Design the piece that holds a servo motor's front bearing in its bracket. Take the bearing's front face as zero, forward positive.

The bearing's outer ring is 100 across, with a flat face from 83 to 98; its inner ring is 62 across and must stay reachable for a pressing sleeve. The bracket has a 140 H8 recess round it, with its floor at -0.5 and its mouth at +8. In that floor are three M5 threads, 9.5 deep, on a 122 circle. The motor's front cover rests against your part at +9. Three M8 screws on a 100 circle, midway between the M5s, hold the cover and reach 8 mm behind its back.

Thrust and a preload spring push the bearing forward with 1.14 kN. The place is dry and may reach 115 °C. We build 2,000 motors a year, one in each.

A plain ring does this: mild steel, turned from thick tube, then drilled, tapped and blackened. It is 9 thick, so it fills the space from bearing to cover and stands 1 mm out of the recess, where the cover can seat on it. At 139.9 across it is centred by the recess.

The 82 bore covers the outer ring's face and leaves 10 mm all round the inner ring for the sleeve. Since the recess floor lies 0.5 behind the bearing, the three M5 screws clamp the bearing itself. Each carries about 380 N. Their heads sink into counterbores 10 wide and 5.5 deep, half a millimetre below the face, with 3.5 of steel beneath.

The M8 threads go right through, partly over the bearing's outer ring. The cover's screws stop 1 mm short of it.

CAD program (build123d, mm):

```python
"""Bearing keeper. z = 0 is the face toward the cover, the brief's +9; z points rearward, to the bearing's front face at z = 9."""

from math import cos, radians, sin
from build123d import *

CLEARANCE = {2.5: 2.9, 3: 3.4, 4: 4.5, 5: 5.5, 6: 6.6, 8: 9}
LEAD_IN = 0.5
FRONT_BEARING_AT = 22
COVER_BACK = 13
COVER_CIRCLE = 100
COVER_SCREW = (8, 12)
COVER_ANGLES = (30, 150, 270)
KEEPER_D = 140
KEEPER_BORE = 82
KEEPER_T = FRONT_BEARING_AT - COVER_BACK
KEEPER_PLAY = 0.1
KEEPER_CIRCLE, KEEPER_SCREW, KEEPER_ANGLES, KEEPER_SINK = 122, (5, 12), (90, 210, 330), (10, 5.5)


def polar(radius, angle):
    return radius * cos(radians(angle)), radius * sin(radians(angle))


def on_circle(diameter, angles):
    return [polar(diameter / 2, a) for a in angles]


def section(points):
    """Half section for a revolve: (radius, z), or (radius, z, corner radius)."""
    with BuildSketch() as half:
        Polygon(*[p[:2] for p in points], align=None)
        for r, z, *corner in points:
            if corner:
                fillet(half.vertices().sort_by_distance((r, z, 0))[0], corner[0])
    return Plane.XZ * half.sketch


def collar(outside, bore, length, inner=1.0):
    """A ring with all four edges chamfered."""
    r, b = outside / 2, bore / 2
    return [(b + inner, 0), (r - LEAD_IN, 0), (r, LEAD_IN), (r, length - LEAD_IN), (r - LEAD_IN, length), (b + inner, length), (b, length - inner), (b, inner)]


KEEPER_PROFILE = collar(KEEPER_D - KEEPER_PLAY, KEEPER_BORE, KEEPER_T, LEAD_IN)

with BuildPart() as keeper:
    revolve(section(KEEPER_PROFILE), Axis.Z)
    with Locations(*on_circle(COVER_CIRCLE, COVER_ANGLES)):
        Hole(COVER_SCREW[0] / 2)
    with Locations(*[Location(spot, (180, 0, 0)) for spot in on_circle(KEEPER_CIRCLE, KEEPER_ANGLES)]):
        CounterBoreHole(CLEARANCE[KEEPER_SCREW[0]] / 2, KEEPER_SINK[0] / 2, KEEPER_SINK[1])

result = keeper.part
```
